A tracked pool robot steers by running its tracks at different speeds. At the right rear, the track must turn round a wheel on a stub that itself rotates with the other track.

Axial sizes are from the stub's shoulder, outward:
- Stub: acetal, 18 mm diameter at the shoulder, tapering 0.5 degrees per side, 25.6 mm long; a 25 mm washer closes its end.
- Belt, 33 mm wide, from 0.1 to 33.1 mm; its inner face runs at a radius of 30 mm.
- Belt teeth: 4 mm high, 9.0 mm pitch on a radius of 31.5 mm, from 17.1 to 31.6 mm.
- Guide lugs: 3 mm high, from 7.1 to 13.1 mm. The wheel must keep the belt from walking off.
- Radial load up to 150 N; up to 120 rpm relative to the stub.
- Wet, gritty, unlubricated.
- 5,000 a year.

The wheel slides on its stub in water and has no separate bearing. The stub is acetal, and a wheel of acetal too would wear fast with it, above all in grit: the wheel is moulded in unfilled PBT, which slides better on acetal and hardly swells in water. The hub is 25.3 mm long: 150 N over 18 × 25.3 mm is 0.33 MPa on average. But the belt rests on the toothed side only, whose middle is about 23 mm from the shoulder, 2.3 mm inside the hub's end. The load can thus gather on the last 3 × 2.3 = 6.9 mm and peak at 2 × 150/(18 × 6.9) = 2.4 MPa. That does not crush PBT, but at 120 rpm the bore slides at π × 0.018 × 120/60 = 0.113 m/s, and 2.4 × 0.113 = 0.27 MPa·m/s is more than the 0.1 or so that unfilled plastics stand dry. Water cools the bore, yet the hub's outer end will wear first: a run at 150 N and 120 rpm in gritty water must show that it lasts without a separate bearing. The bore starts at 18.3 mm and follows the stub's taper with 0.3 mm of play. Another 0.3 mm remains under the washer.

Belt pitch and radius give 2π × 31.5/9.0 = 22 grooves. They are 5.2 mm deep, so the belt rests on the wheel's face and not on its tooth tips.

A 2.5 mm web at the belt's face radius runs between teeth and lugs, and guides the belt both ways. Below the lugs the drum drops to 50.8 mm diameter, which leaves 1.6 mm under them.

The mould parts at the web. Both sides are hollow, with drum and toothed rim 1.9 to 2.5 mm thick, and six thin spokes join hub and toothed rim.

The model, in build123d:

```python
"""Idler wheel, of unfilled PBT, since its stub is acetal. Z runs outward from the robot's middle plane; the stub's shoulder is at z = 164.4."""

import math
from build123d import *

draft = 1
fine_draft = 0.5
small_r = 36
tread_h = 3
belt_t = 3
belt_tooth_h = 4
belt_tooth_z = (181.5, 196)
belt_lug_h = 3
belt_short = 1.2  # the belt, of 95 Shore A, is moulded half a percent short, 1.2 at each wheel, and is stretched on to about 25 N; grooves and drum lie this much deeper
small_teeth = 22
wheel_sink = tread_h + belt_t
web_z = (178, 180.5)
hub_z = (164.8, 190)
idler_d = 18
running = 0.3
gear_z = (165, 173)


def tan(degrees):
    return math.tan(math.radians(degrees))


def polar(r, degrees):
    return (r * math.cos(math.radians(degrees)), r * math.sin(math.radians(degrees)))


def outline(corners):
    """A flat face through corners (x, y) or (x, y, radius)."""
    points, runs = [Vector(c[0], c[1]) for c in corners], []
    for k, corner in enumerate(corners):
        here = points[k]
        if len(corner) < 3:
            runs.append((here, None, here))
            continue
        back, on = (points[k - 1] - here).normalized(), (points[(k + 1) % len(points)] - here).normalized()
        half = math.radians(back.get_angle(on)) / 2
        leg = corner[2] / math.tan(half)
        runs.append((here + back * leg, here + (back + on).normalized() * (corner[2] / math.sin(half) - corner[2]), here + on * leg))
    edges = []
    for (start, middle, end), following in zip(runs, runs[1:] + runs[:1]):
        if middle is not None:
            edges.append(Edge.make_three_point_arc(start, middle, end))
        if (following[0] - end).length > 1e-6:
            edges.append(Edge.make_line(end, following[0]))
    return Face(Wire(edges))


def oblong(x0, x1, y0, y1, r=0):
    return outline([(x, y, r) if r else (x, y) for x, y in ((x0, y0), (x1, y0), (x1, y1), (x0, y1))])


def disc(d, flat=None):
    """A round face; with flat, cut off that far above its centre."""
    if flat is None:
        return Face(Wire.make_circle(d / 2))
    x = math.sqrt(d * d / 4 - flat * flat)
    return Face(Wire([Edge.make_three_point_arc((x, flat), (0, -d / 2), (-x, flat)), Edge.make_line((-x, flat), (x, flat))]))


def prism(face, z0, z1, angle=0):
    """The face at z0, drawn to z1; it narrows on the way by the draft angle."""
    solid = Solid.extrude(face.moved(Pos(0, 0, z0)), (0, 0, z1 - z0))
    if not angle:
        return solid
    walls = [f for f in solid.faces() if abs(f.normal_at().Z) < 0.5]
    return solid.draft(walls, Plane((0, 0, z0), z_dir=(0, 0, z1 - z0)), angle)


def block(x0, x1, y0, y1, z0, z1, angle=0, r=0):
    return prism(oblong(x0, x1, y0, y1, r), z0, z1, angle)


def peg(at, d, z0, z1, angle=fine_draft, lead=0):
    """A round boss or hole, d across at z0, that narrows toward z1, where it may end in a lead-in chamfer."""
    start, length = Plane((at[0], at[1], z0), x_dir=(1, 0, 0), z_dir=(0, 0, z1 - z0)), abs(z1 - z0)
    tip = d / 2 - length * tan(angle)
    if lead:
        return turned([(0, 0), (d / 2, 0), (tip + lead * tan(angle), length - lead), (tip - lead, length), (0, length)]).moved(start.location)
    return Solid.make_cone(d / 2, tip, length, start) if angle else Solid.make_cylinder(d / 2, length, start)


def turned(profile):
    """A half section (r, z), revolved about Z."""
    return Solid.revolve(outline(profile).moved(Plane.XZ.location), 360, Axis.Z)


def around(solid, count, start=0):
    return [solid.rotate(Axis.Z, start + 360 * k / count) for k in range(count)]


def cut(*solids):
    add(list(solids), mode=Mode.SUBTRACT)


def sprocket_outline(r, teeth):
    """Teeth for the belt, with a gap on +x."""
    root, step = r - belt_tooth_h - belt_short, 360 / teeth
    flank = [(root, -1.9), (r, -1.1), (r, 1.1), (root, 1.9)]
    return outline([polar(at, (k + 0.5) * step + math.degrees(run / at)) for k in range(teeth) for at, run in flank])


rim_depth = belt_tooth_h + belt_short + 2.3
bore = disc(idler_d + running)
end = hub_z[1] - running

r, middle, hub = small_r - wheel_sink, sum(web_z) / 2, idler_d + 6
drum = 2 * (r - belt_lug_h - belt_short - 0.4)
with BuildPart() as wheel:
    add([peg((0, 0), 2 * r - 0.3, middle, z, 3) for z in web_z] + [peg((0, 0), drum, middle, gear_z[0], draft)])
    add(prism(sprocket_outline(r, small_teeth), middle, belt_tooth_z[1], fine_draft))
    cut(peg((0, 0), 2 * (r - rim_depth), web_z[1], belt_tooth_z[1] + 1, -draft), peg((0, 0), drum - 5, web_z[0], gear_z[0] - 1, -draft))
    add([peg((0, 0), hub, middle, hub_z[0] - 0.4), peg((0, 0), hub, middle, end)])
    add(around(block(hub / 2 - 1, r - rim_depth + 1, -0.8, 0.8, middle, end - 2, fine_draft), 6, 30))
    cut(prism(bore, hub_z[0] - 0.8, hub_z[1] + 1, fine_draft))

result = wheel.part
```
